- Hook that holds a hand-lifted slide on a notched bar. It must not open under load.
- Datum: its pivot, a 6 mm pin; x toward the bar, z up.
- It turns in a fork with a 6.4 mm gap, whose floor is at x = 7.5 from z = -28 to 9.
- The slide's face is at x = 10.5, with a 7 mm wide port from z = 55.5 to 92.5.
- The bar's wall lies from x = 15.5 to 18.5. Its notches are 12 wide and 40 high, with the lower edge at z = 65.
- The slide can be lifted 7 mm to free the hook. On the way up, the hook must click past notches by itself.
- A spring, 7.6 mm inside and 13 long as fitted, pushes outward from x = 9 at z = -20.
- Half of them get a thumb plate at z = -44. Opening angle: 9 degrees.
- Load 330 N; works above acid baths, in their damp and splashes. 80 a year.

The notch's edge pushes up on the nose, 17 mm from the pivot, and so tries to swing the hook open with 330 x 17 = 5.6 N m. A spring can't hold that. The nose therefore ends in a lip that hangs 4 mm behind the bar's wall and lets go only after the slide is lifted.

A 25 degree ramp above the nose pushes the hook out as it passes each notch on the way up. The lip's underside is raked by 30 degrees, but that can't be trusted to draw in a lip that lands on the edge. While its tip stands on the wall's 3 mm top, the load pushes the hook open with the same 5.6 N m. Once the tip is past, the line from the pivot to the wall's inner corner leans by atan(18.5 / 60) = 17 degrees, and the hook is still up to 4.5 degrees open. That leaves 30 - 17 - 4.5 = 8.5 degrees, enough only for friction below 0.15, and dry stainless steel on stainless steel has more. So the thumb plate must be let go with the slide still lifted by 7 mm, and the hook seen to shut, before the load is let down.

A foot at z = 38 rests on the slide's face when shut; the tail meets it at 9 degrees. A 4 mm tang keeps the spring in place.

All this is one flat outline, so it is laser cut from 6 mm 316 plate. The 18 mm wide body sees about 20 MPa. The 6.2 mm pivot hole is drilled for accuracy, and tumbling smooths the ramp.

The part in FreeCAD (millimetres):

```python
"""Latch lever."""

import FreeCAD as App
import Part
from FreeCAD import Vector
from math import cos, radians, sin, tan

BAR_TUBE = (25, 25, 3)
SLIDE_TUBE = (35, 35, 1.5)
BAR, SLIDE = (tube[0] for tube in (BAR_TUBE, SLIDE_TUBE))
PLATE_R = 2
SNUG = 0.2
BAR_WALL = BAR_TUBE[2]
LATCH_X = -28
LATCH_T = 6
LATCH_SWING = 9
LATCH_PIN = 6
FORK_BACK = -LATCH_X - SLIDE / 2
SPRING_L = 13
SPRING_Z = -20
SPRING_SEAT = 9
HEEL_X, HEEL_Z = SPRING_SEAT - SPRING_L, -11
TANG_H, TANG_X = 4, 2
NOSE_Z, NOSE_PLAY, NOSE_RAMP = 65, 0.7, 25  # the ramp clicks over the notches on the way up
NOSE_LIP, NOSE_RAKE = 4, 30  # the raked underside helps the lip in only once its tip is past the bar's wall
NOSE_ROOT = -LATCH_X - BAR / 2 - NOSE_PLAY
NOSE_FLANK = NOSE_ROOT + BAR_WALL + 2 * NOSE_PLAY
NOSE_X = NOSE_FLANK + NOSE_LIP
LEVER_TOP = NOSE_Z + (NOSE_X - NOSE_ROOT) / tan(radians(NOSE_RAMP))
LEVER_BACK, LEVER_FRONT, LEVER_R, REST_Z, REST_L = -11, 7, 15, 38, 6
TAIL_END = -56
TAIL_X = (FORK_BACK + TAIL_END * sin(radians(LATCH_SWING))) / cos(radians(LATCH_SWING))  # pressed home, the tail stands on the tube
TRIGGER_Z = -44


def make_lever():
    tang, rest = TANG_H / 2, REST_L / 2
    lip = NOSE_Z - NOSE_LIP
    back = [(LEVER_BACK, LEVER_TOP), (LEVER_BACK, TAIL_END)]
    tail = [(TAIL_X, TAIL_END), (TAIL_X, TAIL_END + REST_L), (HEEL_X, TRIGGER_Z)]
    heel = [(HEEL_X, SPRING_Z - tang), (TANG_X, SPRING_Z - tang), (TANG_X, SPRING_Z + tang), (HEEL_X, SPRING_Z + tang), (HEEL_X, HEEL_Z)]
    eye = [(LEVER_FRONT - PLATE_R, -LEVER_FRONT), (LEVER_FRONT, 0)]
    foot = [(LEVER_FRONT, REST_Z - REST_L), (FORK_BACK, REST_Z - rest), (FORK_BACK, REST_Z + rest), (LEVER_FRONT, REST_Z + REST_L)]
    throat = (LEVER_FRONT, NOSE_Z)
    nose = [(NOSE_FLANK, NOSE_Z), (NOSE_FLANK, lip), (NOSE_X, lip - NOSE_LIP * tan(radians(NOSE_RAKE))), (NOSE_X, NOSE_Z), (NOSE_ROOT, LEVER_TOP)]
    corners = [*back, *tail, *heel, *eye, *foot, throat, *nose]
    points = [Vector(x, -LATCH_T / 2, z) for x, z in corners]
    outline = Part.Face(Part.makePolygon(points + points[:1]))
    lever = outline.extrude(Vector(0, LATCH_T, 0))
    for (x, z), radius in ((back[0], LEVER_R), (throat, LATCH_T / 2)):
        edges = [e for e in lever.Edges if e.CenterOfMass.distanceToPoint(Vector(x, 0, z)) < 0.001]
        lever = lever.makeFillet(radius, edges)
    pin_hole = Part.makeCylinder((LATCH_PIN + SNUG) / 2, LATCH_T + 2, Vector(0, -LATCH_T / 2 - 1, 0), Vector(0, 1, 0))
    return lever.cut(pin_hole)


result = make_lever()
Part.show(result)
```
